When a duct robot fails, its crew pulls it out by the tether. This part passes that pull into the deck, so that no plug or solder joint feels it.

Origin on the tether's axis; x across, y along it, z up.
- The tether has a soft jacket 13 mm across.
- A separate cap presses it from below, with two M4 screws at x ±12, y 0. With the screws tight the cap's top face lies at z −0.5.
- The deck's underside is at z 42. Its holes for M4 screws lie at x ±12, y ±9.
- The pull is 250 N along y, either way.
- Room: 50 mm across, between screw heads under the deck, and from y −16 to 20.
- The jacket mustn't be cut.

We need 60 a year.

A smooth clamp lets a soft jacket creep through, so I want shape as well as squeeze. The half bore is 11.5 mm, 1.5 under the jacket. Three cross grooves, each 4 mm wide and reaching 7.5 mm from the axis, let the jacket swell between four ribs 4.5 mm long. The ribs are broad lands and not teeth, but sharp edges on them, or on the bore along the split, could cut the jacket under squeeze and pull. So every edge that touches the jacket has a radius of 0.5 mm, which leaves each rib a land of 3.5 mm. A ball-nosed cutter reaches them all from below. The cap presses the same jacket, so I ask its designer for the same 0.5 mm. The grip itself still needs a pull test.

The block is 34 wide, 30 long and 41.5 high. Its lower face stops 0.5 mm above the axis, which leaves 1 mm to the cap for tightening.

At 42 mm below the deck, 250 N make 10.5 N m. If the two far screws alone hold it, 24 mm from the tipping edge, each takes about 220 N, which is little for M4. All threads are 10 mm deep.

I mill it from 6061-T6 bar: it is a plain profile with grooves, and stiff enough that the deck joint doesn't rock.

The model, in build123d:

```python
"""Clamp block. Takes the tether's pull to the deck when the robot is drawn back by it."""

import math
from build123d import *

PITCH = {3: 0.5, 4: 0.7, 5: 0.8, 6: 1, 12: 1.75}  # ISO 261 coarse threads
HULL_R, HULL_Z = 48, 70  # the hull's round ends: their radius, and the height of their centre, where the tether's axis lies
DECK_Z, DECK_T = HULL_Z + HULL_R, 6
CEILING_Z = DECK_Z - DECK_T
EDGE_THREAD = 10
CLAMP_W = 34
CLAMP_T = 30
CLAMP_BORE = 11.5
CLAMP_GAP = 1
CLAMP_ROUND = 0.5  # radius of the edges that touch the jacket: sharp ones could cut it
CLAMP_GROOVE, CLAMP_GROOVES = (15, 4), [(0, y) for y in (-8.5, 0, 8.5)]  # the jacket swells into them, between four ribs
CLAMP_BOLTS = [(-12, 0), (12, 0)]
BLOCK_BOLTS = [(x, s * 9) for x, _ in CLAMP_BOLTS for s in (1, -1)]
Z = Vector(0, 0, 1)


def facing(way, points):
    """Places whose z axis looks along way."""
    return [Plane(origin=tuple(p), z_dir=way).location for p in points]


def on_top(z, spots):
    return facing(Z, [(x, y, z) for x, y in spots])


def from_below(z, spots):
    return facing(-Z, [(x, y, z) for x, y in spots])


def drilled(places, d, depth=None):
    with Locations(*places):
        Hole(d / 2, depth)


def tapped(places, m, depth=None):
    """A blind thread is drilled three pitches deeper."""
    drilled(places, m, depth)
    if depth:
        drilled(places, m - PITCH[m], depth + 3 * PITCH[m])


def clamp_half(high):
    """Half of the tether's clamp: the tether runs along y through the origin."""
    split = math.copysign(CLAMP_GAP / 2, high)
    with BuildSketch(Plane.XZ) as section:
        with Locations((0, (split + high) / 2)):
            Rectangle(CLAMP_W, abs(high - split))
        Circle(CLAMP_BORE / 2, mode=Mode.SUBTRACT)
    extrude(section.sketch, amount=CLAMP_T / 2, both=True)
    with BuildSketch() as grooves:
        with Locations(*CLAMP_GROOVES):
            SlotOverall(*CLAMP_GROOVE)
    extrude(grooves.sketch, amount=CLAMP_GROOVE[0] / 2, both=True, mode=Mode.SUBTRACT)


with BuildPart() as block:
    clamp_half(CEILING_Z - HULL_Z)
    # The edges of the bore and of the grooves' mouths, and the lower edges of both ends
    fillet([e for e in block.edges() if e.bounding_box().max.Z < CLAMP_GROOVE[0] / 2 - CLAMP_ROUND and abs(e.center().X) < CLAMP_W / 2 - CLAMP_ROUND], CLAMP_ROUND)
    tapped(from_below(CLAMP_GAP / 2, CLAMP_BOLTS) + on_top(CEILING_Z - HULL_Z, BLOCK_BOLTS), 4, EDGE_THREAD)

result = block.part
```
